All lines of a cleanroom robot enter through one panel, which stands on a flat base plate inside a round cover of 124 mm inner radius; its outer face is 113.5 mm from the cover's axis, behind a window 68 mm wide that runs from 6 to 80 mm above the plate. Seen from outside, from the panel's middle and the plate's top, it carries a 25-way D-sub 66 mm up, with its board behind on four pressed-in 4.2 mm posts at 72 × 42 mm; an 18-way round socket 23 mm up, with a 20.3 mm body and M2.5 screws on a 23 mm square; an M8 air union 24 mm left, 31 mm up; and pressed-in M4 earth studs 34 and 24 mm right, 31 mm up, and 34 mm left, 14 mm up. The plate has two M4 threads 60 mm apart, 23 mm behind the face; plugs are pulled with up to 50 N, and 200 panels are needed yearly.

The panel has to close the window, locate every connector and stand up to plugs being pulled. I cut it from 1.5 mm stainless 304 sheet and bend it once, so that face and foot are one piece and all openings come from the same laser program.

The face is 84 mm wide and 94 mm high. It overlaps the window by 8 mm at each side and 14 mm at the top. Its edges lie at a radius of 121 mm, 3 mm inside the cover. The foot is 30 mm deep and takes the two M4 screws.

A 50 N pull at the D-sub bends the sheet at the fold: 50 × 66/(84 × 1.5²/6) = 105 MPa, about half of what 304 yields at. The bend has a 1.5 mm inside radius. The round socket's M2.5 threads are cut straight into the sheet, which gives them three turns.

The model, in FreeCAD:

```python
"""Connector panel."""

import math
import FreeCAD as App
import Part
from FreeCAD import Vector

PANEL_W, PANEL_H, PANEL_T, PANEL_FOOT = 84, 94, 1.5, 30
SIGNAL_Z, POWER_Z, SERVICE_Z, AIR_Y = 66, 23, 31, -24  # on the panel
STUD_SPOTS = [(34, SERVICE_Z), (24, SERVICE_Z), (-34, 14)]  # inside for the protective earth alone, outside for the covers' lead, inside for the carriage's
STUD_D = 4
POWER_HOLE = 21
AIR_HOLE = 8.2
JACK_POST_HOLE = 3.2
DSUB_HOLES = 47.04
DSUB_SHELL = 38.4
POWER_HOLES = 23
INTERFACE_HOLES = (72, 42)
CLINCH_HOLE = 4.2
SIDES = (-1, 1)
CLEAR = {2: 2.4, 2.5: 2.9, 3: 3.4, 4: 4.5, 5: 5.5, 8: 9}


def both(*points):
    return [(s * x, y) for x, y in points for s in SIDES]


def corners(width, depth):
    return both((width / 2, -depth / 2), (width / 2, depth / 2))


PANEL_SCREWS = [(-23, -30), (-23, 30)]
PANEL_SCREW_D = 4
POWER_SCREWS = [(y, POWER_Z + z) for y, z in corners(POWER_HOLES, POWER_HOLES)]
POWER_SCREW_D = 2.5


def drill(places, d):
    """Clearance holes in the foot."""
    return [Part.makeCylinder(CLEAR[d] / 2, 3 * PANEL_T, Vector(x, y, -PANEL_T)) for x, y in places]


def wall_holes(places, d):
    """Round holes right through the upright wall."""
    return [Part.makeCylinder(d / 2, 3 * PANEL_T, Vector(-2 * PANEL_T, y, z), Vector(1, 0, 0)) for y, z in places]


def dsub_shell(grow=0):
    width, height = DSUB_SHELL + 1 + 2 * grow, 8 + 2 * grow
    top = width / 2
    bottom = top - height / math.tan(math.radians(80))
    low, high = SIGNAL_Z - height / 2, SIGNAL_Z + height / 2
    x = -2 * PANEL_T
    outline = Part.makePolygon([
        Vector(x, -bottom, low),
        Vector(x, bottom, low),
        Vector(x, top, high),
        Vector(x, -top, high),
        Vector(x, -bottom, low),
    ])
    shell = Part.Face(outline).extrude(Vector(3 * PANEL_T, 0, 0))
    return shell.makeFillet(2.5, [e for e in shell.Edges if e.BoundBox.XLength > PANEL_T])


# Section of the bent sheet, with both bend radii about one centre
bend = 2 * PANEL_T
y = -PANEL_W / 2


def bend_arc(r):
    k = r * math.sqrt(0.5)
    return Part.Arc(
        Vector(-bend, y, bend - r),
        Vector(-bend + k, y, bend - k),
        Vector(-bend + r, y, bend),
    ).toShape()


section = Part.Wire([
    Part.makeLine(Vector(-PANEL_FOOT, y, 0), Vector(-bend, y, 0)),
    bend_arc(2 * PANEL_T),
    Part.makeLine(Vector(0, y, bend), Vector(0, y, PANEL_H)),
    Part.makeLine(Vector(0, y, PANEL_H), Vector(-PANEL_T, y, PANEL_H)),
    Part.makeLine(Vector(-PANEL_T, y, PANEL_H), Vector(-PANEL_T, y, bend)),
    bend_arc(PANEL_T),
    Part.makeLine(Vector(-bend, y, PANEL_T), Vector(-PANEL_FOOT, y, PANEL_T)),
    Part.makeLine(Vector(-PANEL_FOOT, y, PANEL_T), Vector(-PANEL_FOOT, y, 0)),
])
panel = Part.Face(section).extrude(Vector(0, PANEL_W, 0))

cuts = [dsub_shell(1.2)]
cuts += wall_holes(both((DSUB_HOLES / 2, SIGNAL_Z)), JACK_POST_HOLE)
cuts += wall_holes([(y, SIGNAL_Z + z) for y, z in corners(*INTERFACE_HOLES)], CLINCH_HOLE)
cuts += wall_holes([(0, POWER_Z)], POWER_HOLE)
cuts += wall_holes([(AIR_Y, SERVICE_Z)], AIR_HOLE)
cuts += wall_holes(STUD_SPOTS, STUD_D)
cuts += drill(PANEL_SCREWS, PANEL_SCREW_D)
cuts += wall_holes(POWER_SCREWS, POWER_SCREW_D)

result = panel.cut(cuts)
Part.show(result)
```
